- Visible joint cover of a mannequin-like robot's arm, which is fixed at a right angle. It joins two hollow arm shells for good; a steel tube inside takes the load.
- Datum: the elbow's centre.
- Upper arm: comes from above on the upright axis. Its end is cut to 73.6 mm diameter for 12 mm, below a 75.6 mm shoulder that lies 37 above the datum.
- Forearm: level, its axis 12 below the datum. Its end is cut to 65.6 mm diameter, with a shoulder 48 ahead of the datum and a spigot reaching back to 15.
- The steel tube, 20 mm thick with a 40 mm bend radius, follows both axes. The elbow is slid over it.
- Play: 0.2 mm a side. Indoors, 240 a year, the same piece left and right.

A ball looks right from every side and lets one moulding serve both arms. It carries only glue loads, so a 3 mm PA6 shell will do. It is roto-moulded closed, and its two holes are then sawn, because a moulded hole would stray more than the 0.2 mm glue line allows.

The holes are 74 and 66 mm. They set the ball's size: at 52 mm radius about 19 mm of skin remains between them at the front, while a radius of 45 would leave only 5. The same radius puts the upper hole's rim 36.5 mm above the centre, just under the upper arm's shoulder.

The forearm's hole sits 12 mm low, so its rim slants back underneath. The long spigot fills that gap. Sawing stops inside the ball, and the far wall stays whole.

CAD program (CadQuery, mm):

```python
"""Elbow."""

import cadquery as cq

WALL = 3
ELBOW_Z = 963
FOREARM_Z = 951
ELBOW_R = 52
UPPER_ARM_D = 74
FOREARM_D = 66
HOLE_LEAD = 4  # a drill starts this far above the skin

upper_arm_hole = (
    cq.Workplane("XY", origin=(0, 0, 20))
    .circle(UPPER_ARM_D / 2)
    .extrude(ELBOW_R - 20 + HOLE_LEAD)
)
forearm_hole = (
    cq.Workplane("XZ", origin=(0, -10, FOREARM_Z - ELBOW_Z))
    .circle(FOREARM_D / 2)
    .extrude(ELBOW_R - 10 + HOLE_LEAD)
)

result = (
    cq.Workplane("XY")
    .sphere(ELBOW_R)
    .cut(cq.Workplane("XY").sphere(ELBOW_R - WALL))
    .cut(upper_arm_hole)
    .cut(forearm_hole)
)
```
